Two of these hold the handle plates of a folding knife apart along its back, so 40,000 are needed a year. The plates are 4.16 mm apart. The rear one is 1.2 mm steel with a 3.3 mm through hole, and lies on an aluminium scale that closes the hole but for 2.2 mm for the screw; the front one has a socket 3.3 mm across and 1.3 mm deep. An M2 screw comes from each side, and its tip reaches 1.1 mm into the space between the plates. The folded blade's edge passes 5.4 mm from the axis. Other pieces locate the plates and take the blade's load, so here there is only screw clamping. Water and mud get in.

At 40,000 a year, turning a thick collar down to thin ends would make chips of about a fifth of the bar. The standoff is cold-headed from 304 stainless wire instead: the collar is upset, then the piece is drilled and tapped M2 right through. One thread serves both screws, whose tips stay about 2 mm apart.

The collar is 4.16 mm long and 5 mm across, which leaves 2.9 mm to the blade's edge. Its rims are rounded to 0.4 mm, as a header fills them, and a shoulder about 0.5 mm wide remains to bear on each plate.

The spigots are 3.15 mm across, a loose 0.15 mm in their holes. They only have to hold the piece in place during assembly and must not fight the parts that locate the plates. They are 1.1 mm long, so they bottom in neither plate and the shoulders always clamp.

CAD program (FreeCAD, mm):

```python
"""Standoff."""

import FreeCAD as App
import Part
from FreeCAD import Vector

washer_t = 0.7
end_play = 0.06
standoff_d = 5
standoff_round = 0.4
socket_d = 3.3
spigot_l = 1.1
standoff_play = 0.15
screw_d = 2
blade_t = 2.7
gap = blade_t + 2 * washer_t + end_play
length = gap + 2 * spigot_l

spigots = Part.makeCylinder((socket_d - standoff_play) / 2, length, Vector(0, 0, -length / 2))

standoff = Part.makeCylinder(standoff_d / 2, gap, Vector(0, 0, -gap / 2))
rims = [e for e in standoff.Edges if isinstance(e.Curve, Part.Circle)]
standoff = standoff.makeFillet(standoff_round, rims)
standoff = standoff.fuse(spigots)

screw_hole = Part.makeCylinder(screw_d / 2, length + 2, Vector(0, 0, -length / 2 - 1))  # tapped M2
standoff = standoff.cut(screw_hole).removeSplitter()

result = standoff
Part.show(result)
```
